In a vacuum interrupter, a copper stem moves the lower contact, and a thin steel bellows seals it. An M12 stud is later tightened into the stem's end. That torque must not reach the bellows, which twisting would ruin. Design the guide that prevents it; we need 1,800 a year.

- Stem: 22 mm across, with two flats 18 mm apart. It slides 9 mm per operation, 10,000 times, without maintenance.
- Datum is the interrupter's underside. Below it, 3 mm of silicone and then the resin housing form a pocket 8 mm deep and 58.2 mm across, with two flats 44.2 mm apart, parallel to the stem's.
- Above it, the stem passes a 30 mm hole in a 1.5 mm metal end cup, then the bellows, whose bore is 31 mm.
- The stem carries 630 A. None of it may stray through the guide into end cup and bellows.
- Ambient −40 to +40 °C, plus the conductor's own heat.

The torque has to pass from a round stem into a resin casting, so the guide has flats inside and out. The bore is 22.2 mm with flats 18.1 mm apart: the stem slides freely, with 0.1 mm between the flats, but can't turn far. The flange is 58 mm across and 8 mm thick, with flats 44 mm apart, and fills the housing's pocket. It is glued there.

A neck 12 mm long rises through the end cup into the bellows. With the flange it guides the stem over 20 mm, a little less than its diameter, and so keeps it upright within 0.6°, as the bore has 0.2 mm of play. The neck is 29.5 mm across in the cup's 30 mm hole and 29 mm above, which leaves 1 mm all round inside the bellows.

Phenolic laminate doesn't conduct, so no current bypasses the stem through the bellows. It also doesn't melt beside a warm conductor. The guide is turned and drilled, and its flats are milled.

The model, in build123d:

```python
"""Stem guide. Its flats take the torque of the M12 stud from the stem into the casting, so that the bellows isn't twisted."""

import math
from build123d import *

EDGE = 0.5
END_CUP_T = 1.5
END_CUP_HOLE = 30
STEM_D = 22
STEM_FLAT = 9
STEM_GUIDE = (58, 44)
STEM_GUIDE_T = 8
STEM_GUIDE_IN = 12


def bent_line(points, closed=False):
    """A line through (x, y) or (x, y, corner radius)."""
    spots, edges = [], []
    for k, point in enumerate(points):
        here = Vector(point[:2])
        if len(point) == 2 or not point[2]:
            spots.append((here, None, here))
            continue
        back, ahead = ((Vector(points[(k + s) % len(points)][:2]) - here).normalized() for s in (-1, 1))
        half = math.radians(back.get_angle(ahead)) / 2
        reach = point[2] / math.tan(half)
        spots.append((here + back * reach, here + (back + ahead).normalized() * (point[2] / math.sin(half) - point[2]), here + ahead * reach))
    for k, (start, middle, end) in enumerate(spots):
        if middle is not None:
            edges.append(Edge.make_three_point_arc(start, middle, end))
        following = spots[(k + 1) % len(spots)][0]
        if (closed or k + 1 < len(spots)) and (following - end).length > 1e-6:
            edges.append(Edge.make_line(end, following))
    return Wire(edges)


def facing_up(wire):
    face = Face(wire)
    return face if face.normal_at().Z > 0 else -face


def outline(*points):
    return facing_up(bent_line(points, closed=True))


def section(*points):
    """Half of a round piece, as (radius, z) or (radius, z, corner radius)."""
    return Plane.XZ * outline(*points)


def steps(start, *lengths, bore=0, edge=EDGE):
    """The points of a turned piece that begins at start, from (diameter, where it ends); both ends are chamfered."""
    points, at = [], start
    for diameter, end in lengths:
        points += [(diameter / 2, at), (diameter / 2, end)]
        at = end
    if edge:
        first, last = points[0][0], points[-1][0]
        points = [(first - edge, start), (first, start + edge), *points[1:-1], (last, at - edge), (last - edge, at)]
    return [(bore / 2, start), *points, (bore / 2, at)]


def flatted(diameter, across):
    with BuildSketch() as seat:
        Circle(diameter / 2)
        Rectangle(diameter, across, mode=Mode.INTERSECT)
    return seat.sketch


with BuildPart() as guide:
    revolve(section(*steps(-STEM_GUIDE_T, (STEM_GUIDE[0], 0), (END_CUP_HOLE - 0.5, END_CUP_T), (END_CUP_HOLE - 1, STEM_GUIDE_IN))))
    extrude(flatted(STEM_GUIDE[0] + 2, STEM_GUIDE[1]), STEM_GUIDE_IN, both=True, mode=Mode.INTERSECT)
    extrude(flatted(STEM_D + 0.2, 2 * STEM_FLAT + 0.1), STEM_GUIDE_IN, both=True, mode=Mode.SUBTRACT)

result = guide.part
```
